The forearm of a robot is rolled by a servo motor that lies beside the roll axis. This gear sits on the motor's shaft and drives a larger one on the reducer.

Heights are from the motor's mounting face.

- Shaft: 14 mm, shoulder at 5, end at 30, with a 5 × 5 × 18 key and an M5 thread in its end for a screw and washer.
- Driven gear: module 1.5, 20°, 52 teeth, centre 61.5 mm away, its teeth from 19 to 31.
- The motor goes in with this gear already fitted, through a 50 mm bore.
- Peak torque 3 N m, both ways; 5,800 rpm at full speed.
- Greased, closed room. Backlash must stay small, since it shows at the tool.
- 300 a year.

Centre distance and mating gear fix the tooth count: 2 × 61.5 / 1.5 − 52 = 30. The tip diameter is then 48 mm, which just passes the 50 mm bore.

At 3 N m the tooth force is 3 / 0.0225 = 133 N, so strength is easy. Wear and truth at 13.6 m/s matter more. I take tempered 42CrMo4, grind the bore, hob the teeth on that bore, and nitride. Nothing is quenched after hobbing, so the teeth keep their shape without grinding.

The teeth run from 18 to 31, 1 mm past the mating face on the motor's side. A 28 mm hub fills the space down to the shoulder at 5 and leaves over 4 mm of steel above the keyway, which is broached right through. The gear ends 1 mm beyond the shaft, so the washer clamps the gear and not the shaft's end.

CAD program (CadQuery, mm):

```python
"""J4 pinion."""

import math
import cadquery as cq

LEAD_IN = 0.5

BACKLASH = 0.08
J4_MODULE = 1.5
J4_PINION_TEETH = 30
J4_PINION_FACE = (18, 31)
J4_HUB_DIAMETER, J4_HUB_START = 28, 5
J4_SHAFT_DIAMETER = 14
J4_KEY_WIDTH = 5  # DIN 6885


def spur_outline(plane, module, teeth):
    """Involute teeth of 20 degrees, the first on +x."""
    pitch, pressure = module * teeth / 2, math.radians(20)
    base, tip, root = pitch * math.cos(pressure), pitch + module, pitch - 1.25 * module
    middle = (base + tip) / 2

    def involute(a):
        return math.tan(a) - a

    def half(r):
        return (math.pi * module / 2 - BACKLASH) / (2 * pitch) + involute(pressure) - involute(math.acos(min(base / r, 1)))

    def at(r, a):
        return (r * math.cos(a), r * math.sin(a))

    step = 2 * math.pi / teeth
    sketch = plane.moveTo(*at(root, -half(base)))
    for k in range(teeth):
        a = k * step
        sketch = (
            sketch.lineTo(*at(base, a - half(base)))
            .threePointArc(at(middle, a - half(middle)), at(tip, a - half(tip)))
            .threePointArc(at(tip, a), at(tip, a + half(tip)))
            .threePointArc(at(middle, a + half(middle)), at(base, a + half(base)))
            .lineTo(*at(root, a + half(base)))
            .threePointArc(at(root, a + step / 2), at(root, a + step - half(base)))
        )
    return sketch.close()


def key_height(shaft, width):
    """From the shaft's axis to the top of the keyway in a hub (DIN 6885)."""
    return shaft / 2 + width / 2 - 0.2


start, end = J4_PINION_FACE

hub = (
    cq.Workplane("XY", origin=(0, 0, J4_HUB_START))
    .circle(J4_HUB_DIAMETER / 2)
    .extrude(start - J4_HUB_START)
)

bore = (
    cq.Workplane("XY", origin=(0, 0, J4_HUB_START))
    .circle(J4_SHAFT_DIAMETER / 2)
    .extrude(end - J4_HUB_START)
)

keyway = cq.Workplane("XY", origin=(0, 0, J4_HUB_START)).box(
    key_height(J4_SHAFT_DIAMETER, J4_KEY_WIDTH),
    J4_KEY_WIDTH,
    end - J4_HUB_START,
    centered=(False, True, False),
)

pinion = (
    spur_outline(cq.Workplane("XY", origin=(0, 0, start)), J4_MODULE, J4_PINION_TEETH)
    .extrude(end - start)
    .union(hub)
    .cut(bore)
)

# lead-ins on the hub and at both ends of the bore
pinion = pinion.faces("<Z").edges().chamfer(LEAD_IN)
pinion = pinion.edges(
    cq.selectors.BoxSelector((-8, -8, end - 0.1), (8, 8, end + 0.1), boundingbox=True)
).chamfer(LEAD_IN)

result = pinion.cut(keyway)
```
